Cover for the right rear winch housing of a walking suit, next to the pack on the wearer's back. Datum: x outward from the housing's inner end, y up from its centreline, z out from the cloth panel behind it.

- The housing is 104 mm long and 70 mm high; its roof lies at z = 52 over x = 7 to 97.
- A cable nozzle leaves downward at x = 18, and water drains from the same side. Both stay open.
- Cables of 4 mm loop above the housing, up to y = 66 near x = 20, and need slack.
- At the inner end it meets the pack's side, whose top is at about y = 135. A zip pull, 5.4 mm proud, passes the lower outer corner there.
- Stay within x = 120 and z = 70.
- It must come off for service and washing, and give when bumped.
- 40 a year.

Soft cloth suits a cover that gets bumped, washed and peeled off, so this is 1 mm coated nylon, pleated and stretched over a form. The form is a cheap tool for 40 a year.

The shape is a tent. At the inner end it rises to y = 110, which covers most of the pack's side and leaves room for the cable loop. It falls to about y = 38 near the outer end, where only the housing is left to cover. It stands up to about 64 mm deep, about 10 mm clear of the roof in the middle.

Shallow pleats take up the spare cloth on the slope. At the inner end a tuck of up to 5.6 mm draws the lower corner in, past the zip pull. The cloth stops at y = -37, just below the housing, so the underside is open for nozzle and drains. The face toward the body and the inner end are open too.

The model, in build123d:

```python
"""Right lobe."""

import functools
from build123d import *

LOBE_T, LOBE_HEM = 1, -37
LOBE_ROWS = [(-10, 41, 34, 110, 61, 1, 8), (3, 41, 34, 110, 62, 1.8, 8), (16, 42, 32, 110, 63, 2.6, 3), (29, 42, 30, 99, 63, 2.8), (42, 42, 29, 76, 63, 2.6), (55, 42, 29, 58, 63, 2),
             (68, 42, 29, 46, 62, 1.4), (81, 42, 29, 40, 61, 0.8), (93, 41, 29, 38, 58, 0), (102, 39, 28, 37, 53, 0), (107, 33, 25, 32, 46, 0), (109, 25, 20, 24, 37, 0)]


def drape_row(x, bottom, shoulder, top, depth, pleat, tuck=0):
    """Points across a fabric cover, from its lower hem, over the pod, and up the pleated slope to its upper hem."""
    over_pod = [(-bottom, 0), (-bottom, 0.3), (-bottom, 0.58), (-0.92 * bottom, 0.8), (-0.66 * bottom, 0.95), (-0.33 * bottom, 1), (0, 1), (0.35 * shoulder, 1), (0.7 * shoulder, 0.96)]
    creases, tucks = (0, 0, 0, 0, 0.3, -0.5, 0.5, -0.5, 0.3), (0, 0, 0.3, 0.7, 0.7, 0.2, 0, 0, 0)
    points = [Vector(x, y + t * tuck, z * depth + c * pleat - t * tuck) for (y, z), c, t in zip(over_pod, creases, tucks)]
    knee, hem = Vector(x, shoulder, 0.85 * depth), Vector(x, top, 0)
    out = Vector(0, knee.Z, top - shoulder).normalized()
    belly = (top - shoulder) / 8 + 2
    for k in range(9):
        f = k / 8
        points.append(knee + (hem - knee) * f + out * (4 * f * (1 - f) * belly + pleat * (0, -1, 1, -1, 1, -1, 0.8, -0.2, 0)[k]))
    return points


def drape_grid(rows, inset, closed):
    """The points of each row, inset from the fabric's outer face."""
    grid, inner = [drape_row(*row) for row in rows], []
    for i, row in enumerate(grid):
        points = []
        for j, p in enumerate(row):
            along = grid[min(i + 1, len(grid) - 1)][j] - grid[max(i - 1, 0)][j]
            across = row[min(j + 1, len(row) - 1)] - row[max(j - 1, 0)]
            q = p - along.cross(across).normalized() * inset
            if i in (0, len(grid) - 1):
                q = Vector(p.X + (inset if i == 0 else -inset) * closed[i > 0], q.Y, q.Z)
            points.append(q - across * (q.Z / across.Z) if j in (0, len(row) - 1) else q)
        inner.append(points)
    return inner


def row_line(points):
    return Edge.make_spline(points, parameters=list(range(len(points))))


def draped(rows, inset=0.0, closed=(False, True)):
    """The body under a fabric cover, standing on z = 0; with an inset, the room inside the fabric."""
    return Solid.make_loft([Wire([row_line(points), Edge.make_line(points[-1], points[0])]) for points in drape_grid(rows, inset, closed)])


def fabric_shell(rows, closed):
    """Fabric stretched over a pod, open toward the body, and hemmed off below, where the cord leaves."""
    with BuildPart() as shell:
        add(draped(rows, 0, closed))
        add(draped(rows, LOBE_T, closed), mode=Mode.SUBTRACT)
        with Locations((0, LOBE_HEM, 0)):
            Box(400, 40, 200, align=(Align.CENTER, Align.MAX, Align.CENTER), mode=Mode.SUBTRACT)
    return shell.part


@functools.cache
def make_right_lobe():
    return fabric_shell(LOBE_ROWS, (False, True))


result = make_right_lobe()
```
